A motor that runs at 1,375 rpm in both directions needs a fan on its rear shaft end, to draw air in through a grille and send it outward and forward over the frame. From the shaft's shoulder at z = 0 the seat is 14 mm across, with a flat 6 mm from the axis; a circlip stands at z = 18. The fixed shield ends 4 mm before the shoulder. The cowl is 131.9 mm inside up to z = 15, then narrows toward the grille at z = 35. The air is up to 40 °C, and the motor is hosed down at times. Quantity: 10,000 a year.

Since the motor reverses, curved blades would work in one direction only. I use seven straight radial blades, 22 mm high, on a 2 mm back plate 112 mm across. That leaves over 9 mm between plate and cowl, and the rim moves at only 8 m/s.

At this volume a moulding tool pays, and PA6-GF30 is stiff and doesn't rust. The blades are 2.2 mm thick at the plate, close to the plate's own 2 mm, and have 1 degree of draft.

The bore can't be both drafted and tight over its whole length. Only the first 9.5 mm is straight, 0.08 mm under the shaft's size and with a matching flat that drives the fan. The rest is relieved. A lead-in starts the press fit, and the hub ends 0.15 mm short of the circlip so that the clip always goes in.

The model, in CadQuery:

```python
"""Fan. Seven radial blades on a back plate"""

import math

import cadquery as cq

SHAFT_71 = (14, 30, 5, 3, 2.3)
FAN_HUB = 18


def turned(*profile):
    """A closed (r, z) profile revolved about z."""
    return cq.Workplane("XZ").polyline(profile).close().revolve(360, (0, 0, 0), (0, 1, 0))


def rod(*profile):
    """All between the axis and an open (r, z) profile."""
    return turned((0, profile[0][1]), *profile, (0, profile[-1][1]))


END_R = SHAFT_71[0] / 2
FAN_FLAT, FAN_TIGHT, FAN_GRIP = 6, 0.08, 9.5  # the fan is pressed on by the straight part of its bore

blades = (
    cq.Workplane("XY", origin=(0, 0, 2))
    .polarArray(32, 0, 360, 7)
    .rect(46, 2.2)
    .extrude(22, taper=1)
)

bore_r = END_R - FAN_TIGHT / 2
flat_x = FAN_FLAT - FAN_TIGHT / 2
flat_y = math.sqrt(bore_r**2 - flat_x**2)
bore = (
    cq.Workplane("XY")
    .moveTo(flat_x, flat_y)
    .threePointArc((-bore_r, 0), (flat_x, -flat_y))
    .close()
    .extrude(FAN_GRIP)
)

fan = (
    rod((56, 0), (55.9, 2), (10.3, 2), (10, FAN_HUB - 0.15))
    .union(blades)
    .cut(rod((14, FAN_HUB - 0.15), (26, 24)))  # a little short of the circlip
    .cut(bore)
    .cut(rod((END_R + 0.4, FAN_GRIP), (END_R + 0.6, FAN_HUB)))
    .cut(rod((END_R + 0.3, 0), (END_R - 1.3, 1.6)))
)

result = fan
```
